Inside a robot's elbow housing, one part must hold the roll axis's motor and reducer, and room for the belt between them. Datum: the roll axis.

- Reducer, in front: 70 mm spigot, 4 mm long, M4 screws on a 100 mm circle at 45° steps.
- Motor, behind: 80 mm square, 70 mm pilot, four 5.5 mm holes on a 90 mm circle. It sits 55 mm to the side and must shift to tension the belt.
- Two 32-tooth pulleys, 54 mm over flanges, 13 mm wide, with a 9 mm belt.
- A still tube, 26.5 mm outside, carries leads along the axis.
- A clip for the motor leads, behind: one M5 screw, 12 mm from the axis on the side away from the motor and 33 mm below it.
- Housing: a 135 mm bore with M5 threads on a 123 mm circle, and a side bay 90 mm high that reaches 99 mm out.

The roll tube centres the reducer, so this part must be able to float until it is tightened. It then holds 6.1 kN sideways and 178 N m. 300 a year.

Everything meets at two parallel faces, so I mill the part from a 28 mm thick block of 6061-T6, the reducer's side first.

Its round end is 133 mm across, which leaves 1 mm all round in the housing's bore. The M5 screws in their 5.5 mm holes let it float 0.25 mm each way. An ear reaches 95 mm out into the bay to carry the motor. Friction must then hold it. The twelve M5 crowd the side away from the motor, so the sideways force also turns the part. At worst it turns about the screw at 150°, from which the twelve lie 48 mm away on average: the loads bring 178 + 6.1 × 61.5 = 553 N m, and at about 7 kN a screw friction holds 12 × 7 × 0.15 × 48 = 605 N m. Those 9% are too little for the scatter of tightening, so the screws must be class 12.9 on hardened washers, tightened to 9 kN. They then hold 778 N m, 41% more than the load.

The belt runs in a 56 mm wide pocket, 1 mm clear of the pulley flanges. Its 7 mm floor grips the lead tube. The pocket takes the place of one reducer screw, so seven remain. The motor's pilot lies in a slot with 0.75 mm of movement each way, exactly what M4 screws allow in the motor's 5.5 mm holes.

The model, in CadQuery:

```python
"""Roll gear case."""

import math
import cadquery as cq


def at_angles(angles, circle, centre=(0, 0)):
    return [(centre[0] + circle / 2 * math.cos(math.radians(a)), centre[1] + circle / 2 * math.sin(math.radians(a))) for a in angles]


LEAD_IN = 0.5
PITCH = {4: 0.7, 5: 0.8}
CLEAR = {5: 5.5}
SLIP = 0.04
WIDE_SLIP = 0.12

SERVO_PILOT = 70
SERVO_CIRCLE = 90
REDUCER_SPIGOT = 70
REDUCER_FLANGE_CIRCLE = 100
PULLEY_FLANGE = 54
PILOT_LENGTH, HUB_LENGTH = 3, 4

GEAR_CASE_D = 133
GEAR_CASE_LENGTH = 28
GEAR_CASE_SPOTS = at_angles((*range(75, 240, 15), 285), 123)  # their grip holds the roll's rear bearing; the gaps are for the motor and the lead clip
ROLL_MOTOR_AT = (55, 0)
ROLL_MOTOR_SLIDE = 0.75
ROLL_MOTOR_SCREW = 4
BELT_FLOOR = 7
BELT_ROOM = PULLEY_FLANGE + 2
GUIDE_TUBE_D = 26.5
ROLL_REDUCER_SPOTS = at_angles(range(45, 360, 45), REDUCER_FLANGE_CIRCLE)
MOTOR_SPOTS = at_angles(range(45, 360, 90), SERVO_CIRCLE, ROLL_MOTOR_AT)
CASE_CLIP = (-12, -33)
MOTOR_ENDS = (ROLL_MOTOR_AT[0] - ROLL_MOTOR_SLIDE, ROLL_MOTOR_AT[0] + ROLL_MOTOR_SLIDE)


def slot(u0, u1, width, bottom, top):
    """Round-ended, between two centres on the x axis."""
    return (
        cq.Workplane("XY", origin=((u0 + u1) / 2, 0, bottom))
        .slot2D(u1 - u0 + width, width)
        .extrude(top - bottom)
    )


def seat(level, d, height):
    """A round machined recess with its floor at `level` and a lead-in at its mouth."""
    r, top = d / 2, level + height
    return (
        cq.Workplane("XZ")
        .moveTo(0, level)
        .lineTo(r, level)
        .lineTo(r, top - LEAD_IN)
        .lineTo(r + LEAD_IN, top)
        .lineTo(0, top)
        .close()
        .revolve(360, (0, 0), (0, 1))
    )


def tapped(level, spots, d, depth, way):
    """Blind tapped holes from `level`, going up (way = 1) or down (way = -1), with the core drilled deeper."""
    return (
        cq.Workplane("XY", origin=(0, 0, level))
        .pushPoints(spots)
        .circle(d / 2)
        .extrude(way * depth)
        .pushPoints(spots)
        .circle((d - PITCH[d]) / 2)
        .extrude(way * (depth + 2.5 * PITCH[d]))
    )


# the case's outline
R = GEAR_CASE_D / 2
case = (
    cq.Workplane("XY")
    .moveTo(0, -R)
    .lineTo(24, -R)
    .lineTo(53, -41)
    .lineTo(95, -41)
    .lineTo(95, 41)
    .lineTo(53, 41)
    .lineTo(24, R)
    .lineTo(0, R)
    .threePointArc((-R, 0), (0, -R))
    .close()
    .extrude(GEAR_CASE_LENGTH)
)
for x, radius in ((24, 63), (53, 10), (95, 8)):
    case = case.edges("|Z").filter(lambda e: abs(e.Center().x - x) < 0.01).fillet(radius)

# belt room, and the motor's pilot with its slide
case = (
    case.cut(slot(0, MOTOR_ENDS[1], BELT_ROOM, BELT_FLOOR, GEAR_CASE_LENGTH))
    .cut(slot(*MOTOR_ENDS, SERVO_PILOT + WIDE_SLIP, 0, PILOT_LENGTH + 0.5))
    .cut(slot(*MOTOR_ENDS, BELT_ROOM, PILOT_LENGTH + 0.5, BELT_FLOOR + 0.5))
)

# seats of the guide tube and the reducer
case = case.cut(seat(0, GUIDE_TUBE_D, BELT_FLOOR)).cut(
    seat(GEAR_CASE_LENGTH - HUB_LENGTH - 1, REDUCER_SPIGOT + SLIP, HUB_LENGTH + 1)
)

# screw holes
case = (
    case.cut(cq.Workplane("XY").pushPoints(GEAR_CASE_SPOTS).circle(CLEAR[5] / 2).extrude(GEAR_CASE_LENGTH))
    .cut(tapped(GEAR_CASE_LENGTH, ROLL_REDUCER_SPOTS, 4, 9, -1))
    .cut(tapped(0, MOTOR_SPOTS, ROLL_MOTOR_SCREW, 13, 1))
    .cut(tapped(0, [CASE_CLIP], 5, 10, 1))
)

result = case
```
